Torque for the bend axis of a robot's wrist has to travel the length of the forearm, between a gear at the rear and a bevel pinion at the front. Both have internal splines, 33 teeth of module 0.8 and 20 degrees in a 24.8 mm bore, each 33 mm long, and their facing ends are 804 mm apart. A Ø19 shaft turns inside this one, and a tube with a 31 mm bore turns round it, each at its own speed. Expect 24 N m at peak, reversing, and 2,600 rpm; the shaft must slide in blind at assembly and may float by about 0.5 mm. The yearly quantity is 1,500.

Only 6 mm of radius lies between the neighbours, so the shaft is a tube: 28 mm outside and 21 inside, with 1.5 and 1 mm of air. It touches nothing between its splines and needs no middle bearing, as it would whirl only above 5,500 rpm.

Each end has a 22 mm spline and an 11 mm neck for the hob to run out. Behind the necks the full 28 mm tube forms shoulders 803.5 mm apart. They stop on the two hubs' faces and leave the 0.5 mm of float, so no clip is needed.

The necks are the weakest place, 24.1 mm outside. At 24 N m they see about 21 MPa. The flanks have 0.1 mm of play. The splines have to find their hubs unseen: 1 mm chamfers would leave the ends 26 mm across, and the hubs' bores are 24.8. So each end has a 3 mm chamfer at 45 degrees, down to 22 mm. That catches a hub up to 1.4 mm off centre. At the gear, the hub's own 0.3 mm chamfer covers the rest of the 1.5 mm of air; at the pinion, the inner shaft goes in first and holds this one within 1 mm. A slight turn then lets the teeth in. The chamfer leaves 19 mm of full teeth, whose flanks see about 2 MPa at the peak.

I start from bright-drawn 42CrMo4 tube, heat-treated and straightened, which leaves little more than the ends to cut.

CAD program (CadQuery, mm):

```python
"""J5 shaft."""

import math
import cadquery as cq


def polar(radius, angle):
    return (radius * math.cos(math.radians(angle)), radius * math.sin(math.radians(angle)))


SLIDING_PLAY = 0.1  # of a spline in its hub, along the flanks
J5_PLANE = 164  # rear face of the gear train
J5_SPLINE = (0.8, 33, 22)  # module, count, length
RUN_OUT = 11  # neck behind a spline, for the hob
LEAD_IN = 3  # chamfer on each end, which finds the hub's bore unseen
J5_HUB = 74  # where the gear's spline ends
J5_SHAFT = (J5_PLANE + J5_HUB - J5_SPLINE[2] - RUN_OUT, 1074.5, 21)  # from, to, bore


def half_tooth(module, count, radius, backlash):
    """Half the angle that an involute tooth takes up at a radius, in degrees."""
    base = module * count / 2 * math.cos(math.radians(20))
    involute = lambda angle: math.tan(angle) - angle
    return math.degrees((math.pi / 2 - backlash / module) / count + involute(math.radians(20)) - involute(math.acos(min(base / radius, 1))))


def hob(module, count, start, end):
    """The toothed length of the shaft; one tooth stands on +x."""
    # Hardened teeth stay as hobbed; honing their flanks needs a gear finisher
    root, top = module * (count / 2 - 1.25), module * (count + 2) / 2
    foot = module * count / 2 * math.cos(math.radians(20))
    middle = (foot + top) / 2
    low, mid, high = (half_tooth(module, count, r, SLIDING_PLAY) for r in (foot, middle, top))
    profile = cq.Workplane("XY", origin=(0, 0, start)).moveTo(*polar(root, -low))
    for k in range(count):
        a = 360 * k / count
        profile = (
            profile
            .lineTo(*polar(foot, a - low))
            .threePointArc(polar(middle, a - mid), polar(top, a - high))
            .threePointArc(polar(top, a), polar(top, a + high))
            .threePointArc(polar(middle, a + mid), polar(foot, a + low))
            .lineTo(*polar(root, a + low))
        )
        if k < count - 1:
            profile = profile.lineTo(*polar(root, a + 360 / count - low))
    return profile.close().extrude(end - start)


span = J5_SHAFT
module, count, spline = J5_SPLINE

tip = module * (count + 2)
minor = module * (count - 2)  # bore of the hub that takes these teeth as a spline
long, neck, shoulder = span[1] - span[0], minor - 0.7, spline + RUN_OUT

shaft = (
    cq.Workplane("XY")
    .circle(neck / 2)
    .extrude(long)
    .union(cq.Workplane("XY", origin=(0, 0, shoulder)).circle(tip / 2).extrude(long - 2 * shoulder))
    .union(hob(module, count, 0, spline))
    .union(hob(module, count, long - spline, long))
)
for end, inward in ((0, 1), (long, -1)):
    lead_in = (
        cq.Workplane("XZ")
        .polyline([
            (tip / 2 - LEAD_IN - 1, end - inward),
            (tip / 2 + 1, end - inward),
            (tip / 2 + 1, end + (LEAD_IN + 1) * inward),
        ])
        .close()
        .revolve(360, (0, 0), (0, 1))
    )
    shaft = shaft.cut(lead_in)

result = shaft.cut(cq.Workplane("XY").circle(span[2] / 2).extrude(long))
```
